We need nine of these a year: the piece that holds a servo motor over the end of a ball screw. The motor has an 80 mm square flange with a 70 mm spigot, 3 mm high, and four 6.6 mm holes on a 90 mm circle at 45°.

The stand is four pillars, 18 mm in diameter, on a 130 × 80 rectangle about the screw's axis. Each ends in a pilot of 12 mm diameter, 4 mm high, with an M8 thread inside.

Motor and screw are joined by a coupling that accepts 0.3 mm of offset, and the fitter should not have to align anything. The gearing can react with 12 N m. The motor weighs up to 5.6 kg and may hang level or stand upright. Dry workshop air.

Alignment without a fitter means that the motor's spigot and the four pilots must be located from each other. I bore the 70 mm hole and the four 12 mm seats in one set-up, in a blank that the laser has already cut.

The blank is S235, 156 × 106 × 10. That leaves 13 mm from each pillar's centre to the edge, enough to cover its 18 mm face. The pilot seats are 5 mm deep for pilots of 4 mm, so the pillars' shoulders bear and not their tips. The remaining 5 mm take the screw's pull through 9 mm holes.

The motor's M6 screws have threads in the plate itself, 10 mm long, so no nuts are needed on the coupling's side. The 70 mm bore goes right through and has a lead-in at both ends.

The loads are small: 12 N m on pillars 76 mm from the axis is about 40 N each. Zinc plating finishes it.

The part in build123d (millimetres):

```python
"""Motor plate."""

import math
from build123d import *

UP = (0, 0, 1)
DOWN = (0, 0, -1)
BOTH = (-1, 1)
CLEARANCE = {5: 5.5, 6: 6.6, 8: 9}
LEAD_IN = 0.5
PLATE = 10
CORNER_R = 4
PILLARS = (130, 80)
PILOT_D = 12
PILOT_L = 4
MOTOR_PLATE = (156, 106)
MOTOR_SPIGOT_D = 70
MOTOR_PCD = 90


def at(origin, z_dir=UP, x_dir=None):
    return Plane(origin=origin, x_dir=x_dir, z_dir=z_dir).location


def four(size, z=0, x=0, y=0):
    return [(x + a * size[0] / 2, y + b * size[1] / 2, z) for a in BOTH for b in BOTH]


def polar(r, angle, z=0):
    return r * math.cos(math.radians(angle)), r * math.sin(math.radians(angle)), z


def ring(pcd, count, z=0, start=0):
    return [polar(pcd / 2, start + 360 * k / count, z) for k in range(count)]


MOTOR_HOLES = ring(MOTOR_PCD, 4, start=45)


def mouths(points, way):
    return Locations(*[at(p, way) for p in points])


def drilled(points, d, way=UP, depth=None):
    with mouths(points, way):
        Hole(d / 2, depth)


def seat(point, d, depth=None, way=UP):
    """An H7 bore with its lead-in."""
    with mouths([point], way):
        Hole(d / 2, depth)
        Cone(d / 2 - LEAD_IN, d / 2 + LEAD_IN, 2 * LEAD_IN, align=(Align.CENTER, Align.CENTER, Align.MAX), mode=Mode.SUBTRACT)


def span(size):
    return -size / 2, size / 2


def plate(corners, thickness, radius=CORNER_R):
    with BuildSketch() as outline:
        Polygon(*corners, align=None)
        fillet(outline.vertices(), radius)
    extrude(outline.sketch, thickness, dir=UP)


def oblong(x, y):
    return (x[0], y[0]), (x[1], y[0]), (x[1], y[1]), (x[0], y[1])


def pillar_seats(points, way=UP):
    """Bored in one set-up with the seat that they surround."""
    drilled(points, PILOT_D, way, PILOT_L + 1)


with BuildPart() as p:
    plate(oblong(span(MOTOR_PLATE[0]), span(MOTOR_PLATE[1])), PLATE, 2 * CORNER_R)
    seat((0, 0, PLATE), MOTOR_SPIGOT_D)
    seat((0, 0, 0), MOTOR_SPIGOT_D, way=DOWN)
    drilled(four(PILLARS), CLEARANCE[8])
    pillar_seats(four(PILLARS), DOWN)
    drilled(MOTOR_HOLES, 6)

result = p.part
```
